One end of a sheet steel control box carries its air supply and exhaust connections. Datum: the box's outer corner at the back; y across, z up.

The wall fits into a folded shell, 300 mm wide outside, of 1.5 mm sheet with 1.5 mm inside bend radii. The shell's rim turns 18 mm inward at z = 180 and ends in a sealing lip up to z = 196.5. This wall has to continue that rim without a gap, as a door gasket presses on it. The shell's own lips, 16.5 to 18 mm in from its sides, stop 16.5 mm short of the box's ends.

Six bulkhead unions, thread M14 x 1, sit at y = 51, 97 and 143, in rows at z = 43 and 104. Each takes an 8 mm tube, and tubes get pulled by hand. The wall is welded in all round and coated with the box. Yearly need: 40.

To weld cleanly, the wall uses the shell's own material and thickness, DC01 of 1.5 mm. It is laser cut and folded twice.

The panel is 297 mm wide, which just fills the space between the shell's sides. Its two lower corners have 1.5 mm radii and lie in the shell's bends, so the seam has no gap to bridge. At the top, the sheet turns 18 mm inward and then up to 196.5 mm, like the shell's rim.

The flange is mitred at 45 degrees at both ends. The lip starts 18 mm from each corner and is 264 mm long, so it ends against the inner faces of the shell's lips. With the mitre alone, the rim would have two openings at each upper corner: a quarter round of 1.5 mm radius under the shell's bend, and one of 1.5 by 3 mm in the flange, just outside the foot of the lip. Both would lead into the box past the gasket. So an ear on the panel fills the first, and a flat tongue on the flange fills the second. A slit of 0.2 mm parts each from the fold beside it, and the tongue leaves up to 0.4 mm under the curved foot of the shell's lip. The corner welds must close these gaps before the box is coated.

The six holes are 14.3 mm, a close fit on the M14 unions, whose nuts clamp the sheet. They are cut in the flat blank, well away from the folds.

CAD program (FreeCAD, mm):

```python
"""Port wall. The origin is at the middle of the box's width, so y here is the brief's y less 150; x runs inward from the outer face."""

import FreeCAD as App
import Part
from FreeCAD import Vector

X, Y, Z = Vector(1, 0, 0), Vector(0, 1, 0), Vector(0, 0, 1)
BOX_W = 300
BOX_H = 180
SHEET = 1.5
BEND_R = 1.5
KNEE = SHEET + BEND_R
RIM = 18
LIP_TOP = 196.5
DOOR_H = 20
SLIT = 0.2  # parts the corners' ears and tongues from the folds beside them
PORT_HOLE = 14.3
PORTS = [(y, z) for z in (43, 104) for y in (51, 97, 143)]  # drive air, the valves' two exhausts; the dump's exhaust, gripper air, the ejectors' exhaust


def round_bends(shape, radius, *corners):
    """Round the edges that run along y through the given (x, z) corners."""
    edges = [e for e in shape.Edges
             if any(e.CenterOfMass.distanceToPoint(Vector(x, 0, z)) < 0.01 for x, z in corners)]
    return shape.makeFillet(radius, edges)


def mitre(lip_start):
    """What a wall's rim loses at a corner: along the wall, and inward from it."""
    return [(-1, KNEE), (KNEE, KNEE), (RIM - KNEE, RIM - KNEE), (lip_start, RIM - KNEE), (lip_start, RIM + 1), (-1, RIM + 1)]


half = BOX_W / 2

# flange and sealing lip
section = [
    (0, BOX_H / 2),
    (0, BOX_H),
    (RIM - SHEET, BOX_H),
    (RIM - SHEET, LIP_TOP),
    (RIM, LIP_TOP),
    (RIM, BOX_H - SHEET),
    (SHEET, BOX_H - SHEET),
    (SHEET, BOX_H / 2),
]
points = [Vector(x, KNEE - half, z) for x, z in section]
rim = Part.Face(Part.makePolygon(points + points[:1])).extrude(Y * (BOX_W - 2 * KNEE))
rim = round_bends(rim, KNEE, (0, BOX_H), (RIM, BOX_H - SHEET))
rim = round_bends(rim, BEND_R, (SHEET, BOX_H - SHEET), (RIM - SHEET, BOX_H))

points = [Vector(x, y - half, BOX_H - KNEE) for y, x in mitre(RIM)]
corner = Part.Face(Part.makePolygon(points + points[:1])).extrude(Z * (DOOR_H + KNEE))
rim = rim.cut([corner, corner.mirror(Vector(0, 0, 0), Y)])

# flat tongues, up to the ends of the shell's lips
tongues = []
for s in (-1, 1):
    middle = s * (half - RIM + (KNEE + SLIT) / 2)
    tongues.append(Part.makeBox(SHEET, KNEE - SLIT, SHEET,
                                Vector(RIM - KNEE, middle - (KNEE - SLIT) / 2, BOX_H - SHEET)))

panel = Part.makeBox(SHEET, BOX_W - 2 * SHEET, BOX_H - 2 * SHEET, Vector(0, SHEET - half, SHEET))
panel = panel.makeFillet(BEND_R, [e for e in panel.Edges if abs(e.CenterOfMass.x - SHEET / 2) < 0.01])
# room for the fold; an ear stays at each end, under the shell's bend
panel = panel.cut(Part.makeBox(SHEET, BOX_W - 2 * KNEE + 2 * SLIT, KNEE,
                               Vector(0, KNEE - SLIT - half, BOX_H - KNEE)))

wall = rim.multiFuse(tongues + [panel]).removeSplitter()
wall = wall.cut([Part.makeCylinder(PORT_HOLE / 2, SHEET, Vector(0, y - half, z), X) for y, z in PORTS])

result = wall
Part.show(result)
```
